Two gears of a servo's train turn on one fixed upright pin, which must slide out by hand when the gears are changed. Heights count from the top of its lower bush: that bush is 1.5 mm long, with a 1.5 mm bore and a cone opening to 2.0 mm at the top, and a motor lies 1.95 mm down; the upper bush has a 2.0 mm bore from 9.3 mm to a closed end at 11.5 mm. The gears have 2.01 mm bores and fill the space between, the upper one pushing sideways at stall with 189 N at 4.95 mm and 87 N at 8.15 mm, both the same way; the pin is put in down through the lower gear, and the upper one then slides onto it, greased and dry, 50,000 times a year.

Bending decides the material. The lower bush takes (189 x 4.35 + 87 x 1.15) / 9.3, about 100 N, which gives 100 x 4.95 = 495 N mm at the larger load. In a 1.99 mm pin that is 640 MPa. Soft steel would take a bend, so this is 100Cr6, hardened through.

It is cut from drawn rod, hardened, and then ground all over. The 1.99 mm diameter leaves 0.01 mm of play in the upper bush and 0.02 mm in the gears.

The lower end has a 1.49 mm nose and a 45 degree cone. The nose finds its way through the gear into the bush, and the cone seats there and carries the pin's weight, so no press fit is needed.

At 13.0 mm long the pin ends 0.2 mm above the motor and 0.25 mm short of the closed end. Both ends have a 0.3 mm lead-in.

The model, in FreeCAD:

```python
"""Centre pin. Its nose finds the lower gear (GEAR_1) and the lower bush (DECK_BUSH), and its cone seats in that bush. It lifts out for a change of gears.

The pin is drawn upright from its lower end at z = 0, so the top of the lower bush is at z = 1.75. The constants in _Z and _TOP count from the servo's floor.
"""

import FreeCAD as App
import Part
from FreeCAD import Vector

LEAD_IN = 0.3
PIN_PLAY = 0.01
GEAR_1_Z = 15.3
THRUST_GAP = 0.05
PIN_BORE = 2.0
NOSE_BORE = 1.5
PIN_D, PIN_NOSE_D, NOSE_CONE = PIN_BORE - PIN_PLAY, NOSE_BORE - PIN_PLAY, (PIN_BORE - NOSE_BORE) / 2
CENTRE_PIN_Z = 13.5
CENTRE_PIN_L = 13.0
DECK_BUSH_TOP = GEAR_1_Z - THRUST_GAP


def turned(profile):
    """The solid of a (radius, height) outline about the Z axis."""
    points = [Vector(r, 0, z) for r, z in profile]
    face = Part.Face(Part.makePolygon(points + points[:1]))
    return face.revolve(Vector(0, 0, 0), Vector(0, 0, 1), 360)


def centre_pin_profile():
    r, nose, seat = PIN_D / 2, PIN_NOSE_D / 2, DECK_BUSH_TOP - CENTRE_PIN_Z
    return [(nose - LEAD_IN, 0), (nose, LEAD_IN), (nose, seat - NOSE_CONE), (r, seat), (r, CENTRE_PIN_L - LEAD_IN), (r - LEAD_IN, CENTRE_PIN_L)]


pin = turned([(0, 0), *centre_pin_profile(), (0, CENTRE_PIN_L)])

result = pin
Part.show(result)
```
